- Cross wall in the box beam of a crawler's side frame. The track's recoil springs push against its front.
- Datum: the springs' axis.
- Room inside the beam: side walls at ±140 mm; strips 133 mm below, from the walls in to ±101 mm, with the bottom open between them; roof 121 mm above in the middle, falling at 20° from about 65 mm out to 94 mm above at the walls. Walls and strips are welded to the plate, the roof is not.
- The springs' seat lies flat on the front face, 225 mm in diameter, with a pilot of 70 mm that reaches 10 mm into the wall.
- A nut, 55 mm across flats, sits on the same axis behind the seat and moves back by 50 mm in a shock.
- Force: 201 kN at the end of the springs' travel.
- The rear crossbeam, a 150 mm square tube, is welded to the outside of the inner side wall at this plate. It brings a quarter of the 16 t on the deck, 39 kN, and the plate passes half of that to the outer wall.
- Welded surroundings, painted, wet. 200 a year.

201 kN pushes on the middle of a plate held at its edges, so thickness is the main choice. I take the hard case, with only the two side walls holding it. Half the force, 100.5 kN, acts about 89 mm from a wall, which makes 8.9 kNm. At the hole 182 mm of height remain, and 30 mm of S355 then sees about 330 MPa against a yield of 345. At 25 mm it would be 470. The strips also hold the plate's lower edge, but only its outer 39 mm on each side, so the true bending stress is a little lower. The roof is not welded to it and doesn't help. The crossbeam bends the plate in its own plane, where it is 254 mm high: on level ground 19.6 kN at 140 mm makes 2.7 kNm at the hole and adds about 9 MPa, which still leaves the hard case under 345.

It is plasma-cut to the beam's inside outline and welded in. The only hole, 72 mm, centres the seat's pilot with 1 mm all round. It also lets the nut through: across its corners the nut measures 63.5 mm, which leaves 4 mm a side.

The model, in build123d:

```python
"""Bulkhead, drawn with x across the beam and y up from the floor: the springs' axis lies at x = 0, y = 351."""

import math
from build123d import *

IDLER_Z = 330
RAIL, FOOT = 40, 32  # pin line to rail, and to shoe
SHOE_T = 8
GROUSER_H = 18
PIN_LINE_Z = FOOT + SHOE_T + GROUSER_H
ROLLER_TREAD_D = 130
ROLLER_Z = PIN_LINE_Z + RAIL + ROLLER_TREAD_D / 2
COLLAR_TOP = 35
THRUST_RISE = 21  # its axis lies above the idler's, so that the springs are 12 clear of the bottom rollers and 8 of the roof
THRUST_Z = IDLER_Z + THRUST_RISE
BULKHEAD_T = 30
BULKHEAD_HOLE = 72
PLATE = 10
BEAM_HALF = 150
WALL_TOP = 441
BEAM_IN = BEAM_HALF - PLATE
STRIP_Z = ROLLER_Z + COLLAR_TOP
STRIP_T = 20
WALL_Z = STRIP_Z + STRIP_T
ROOF_SLOPE, ROOF_FLAT, ROOF_BEND_R = 20, 61, 25
ROOF_TAN, ROOF_COS, ROOF_SIN = (f(math.radians(ROOF_SLOPE)) for f in (math.tan, math.cos, math.sin))
ROOF_LEG = (BEAM_HALF - ROOF_FLAT - ROOF_BEND_R * ROOF_SIN) / ROOF_COS
ROOF_Z = WALL_TOP + ROOF_LEG * ROOF_SIN + ROOF_BEND_R * (1 - ROOF_COS)  # underside of the flat


def outline(points, corner=0, plane=Plane.XY):
    with BuildSketch(plane) as sketch:
        Polygon(*points, align=None)
        if corner:
            fillet(sketch.vertices(), corner)
    return sketch.sketch


def across_beam(half):
    """An outline's outboard half, followed by its mirror image."""
    return half + [(-w, z) for w, z in reversed(half)]


def beam_inside():
    """The room over the strips, between the walls and under the roof."""
    knee = WALL_TOP + PLATE * ROOF_TAN
    ridge = BEAM_IN - (ROOF_Z - knee) / ROOF_TAN
    return outline(across_beam([(BEAM_IN, WALL_Z), (BEAM_IN, knee), (ridge + 5, ROOF_Z - 5 * ROOF_TAN), (ridge - 5, ROOF_Z)]))


# It takes the spring's thrust and the rear crossbeam's moment, and stands on the strips between the first two rollers
with BuildPart() as plate:
    with BuildSketch():
        add(beam_inside())
        with Locations((0, THRUST_Z)):
            Circle(BULKHEAD_HOLE / 2, mode=Mode.SUBTRACT)
    extrude(amount=BULKHEAD_T)

result = plate.part
```
